This is the flat base of a 0.95 kg camera-guided model race car, 1,500 a year. Datum: floor under the middle of the rear axle, x right, y forward, in mm.

- The underside lies 6 above the floor; nothing may hang below it.
- M3 countersunk screws enter from below at (±46.75, −7 and 42.2), (±42, 59 and 83), (±33, 212 and 222), (±17, 222), (±8, 159), (−38, −17.5 and 38, 102.5), (−9.5, 148), (38, 149.5).
- Two straps, 12 × 1, at x ±24 pass round a battery 34 wide, centred on y 71.
- Tyres: stay within x ±62 up to y 35, and ±50 beyond y 175. Ramps of 14°: end by y 228.
- Load: 4 N midway between axles 200 apart, sagging 1 at most; three times that on landing.
- Metal board posts must stay insulated from each other.
- Mass up to 110 g.

The plate must be flat, light, insulating and smooth underneath. Phenolic laminate, 2.5 mm thick, does this at about 90 g; aluminium would weigh twice that and join the posts electrically.

It is routed in one set-up with the underside up, because the countersinks and strap recesses are all on that face. Each of the 21 screw holes is 3.4 mm with a 6.8 mm countersink. That cone is 1.7 mm deep and leaves 0.8 mm of straight hole.

The straps pass through 12.3 × 3 mm slots and lie in recesses 1 mm deep, flush with the underside.

The outline is 104 mm wide between the rear tyres, 138 mm at mid-span where bending is greatest, and about 86 mm between the steered tyres. With a modulus of 7 GPa, 4 N sags it about 0.6 mm. The nose stops at y 228. Six plain 3.4 mm holes are spare mounting points.

The model, in CadQuery:

```python
"""Chassis plate; z = 0 is its underside, 6 above the floor."""

import cadquery as cq

SIDES = (-1, 1)  # left, right
PLATE_T = 2.5
M3_FREE = 3.4
SINK_D = 6.8  # countersink for ISO 10642 M3
POD_X = 50
POD_T = 6.5
POD_MID = POD_X - POD_T / 2
POD_FEET = (-7, 42.2)
TOWER_X = 33
TOWER_Y = 217
TOWER_HOLES = 10
TOWER_SCREWS = [(s * TOWER_X, TOWER_Y + k * TOWER_HOLES / 2) for s in SIDES for k in (-1, 1)]
FRAME_FOOT_X = 17
FRAME_Y = TOWER_Y + TOWER_HOLES / 2
MAST_Y = 159
FOOT_HOLES = 16
CONTROLLER_HOLE = (-38, 102.5)
STACK_HOLES = [(-17.5, 102.5), (38, 102.5), (-9.5, 148), (38, 149.5)]
BATTERY, BATTERY_Y, STRAP_X, STRAP_W, STRAP_T = (76, 34, 18), 71, 24, 12, 1
HOLDER_PLAY = 0.4
HOLDER_BOSS = 6.4
HOLDER_HOLES = [(HOLDER_PLAY + HOLDER_BOSS / 2 + 0.4, k * 12) for k in SIDES]  # from the pack's end
PLATE_EDGE = [(52, -15, 2), (52, 46, 8), (69, 60, 12), (69, 116, 50), (44, 176, 30), (42, 228, 5)]  # the nose clears a ramp of 14 degrees
PLATE_HOLES = [(s * x, y) for s in SIDES for x, y in ((54, 119), (57, 125.5), (54, 132))]  # spare mounting holes
PLATE_SCREWS = {
    "pod": [(s * POD_MID, y) for s in SIDES for y in POD_FEET],
    "holder": [(s * (BATTERY[0] / 2 + x), BATTERY_Y + y) for s in SIDES for x, y in HOLDER_HOLES],
    "tower": TOWER_SCREWS,
    "frame": [(s * FRAME_FOOT_X, FRAME_Y) for s in SIDES],
    "deck": [*STACK_HOLES, CONTROLLER_HOLE, *[(s * FOOT_HOLES / 2, MAST_Y) for s in SIDES]]}
STRAP_SLOTS = [(s * STRAP_X, BATTERY_Y + k * (BATTERY[1] / 2 + 1)) for s in SIDES for k in (-1, 1)]
STRAP_SLOT = (STRAP_W + 0.3, 3)


def both_sides(half):
    return [*half, *[(-p[0], *p[1:]) for p in reversed(half)]]


outline = both_sides(PLATE_EDGE)
plate = cq.Workplane("XY").polyline([p[:2] for p in outline]).close().extrude(PLATE_T)
for x, y, radius in outline:
    corner = cq.selectors.NearestToPointSelector((x, y, PLATE_T / 2))
    plate = plate.edges("|Z").edges(corner).fillet(radius)

underside = cq.Workplane(cq.Plane(origin=(0, 0, 0), xDir=(1, 0, 0), normal=(0, 0, -1)))
plate = (
    plate.copyWorkplane(underside)
    .pushPoints([(x, -y) for spots in PLATE_SCREWS.values() for x, y in spots])
    .cskHole(M3_FREE, SINK_D, 90)
)

holes = cq.Workplane("XY").pushPoints(PLATE_HOLES).circle(M3_FREE / 2).extrude(PLATE_T)
slots = cq.Workplane("XY").pushPoints(STRAP_SLOTS).rect(*STRAP_SLOT).extrude(PLATE_T).edges("|Z").fillet(1.2)
# the straps lie sunk in the underside
straps = (
    cq.Workplane("XY")
    .pushPoints([(side * STRAP_X, BATTERY_Y) for side in SIDES])
    .rect(STRAP_SLOT[0], BATTERY[1] + 2)
    .extrude(STRAP_T)
)

result = plate.cut(holes).cut(slots).cut(straps)
```
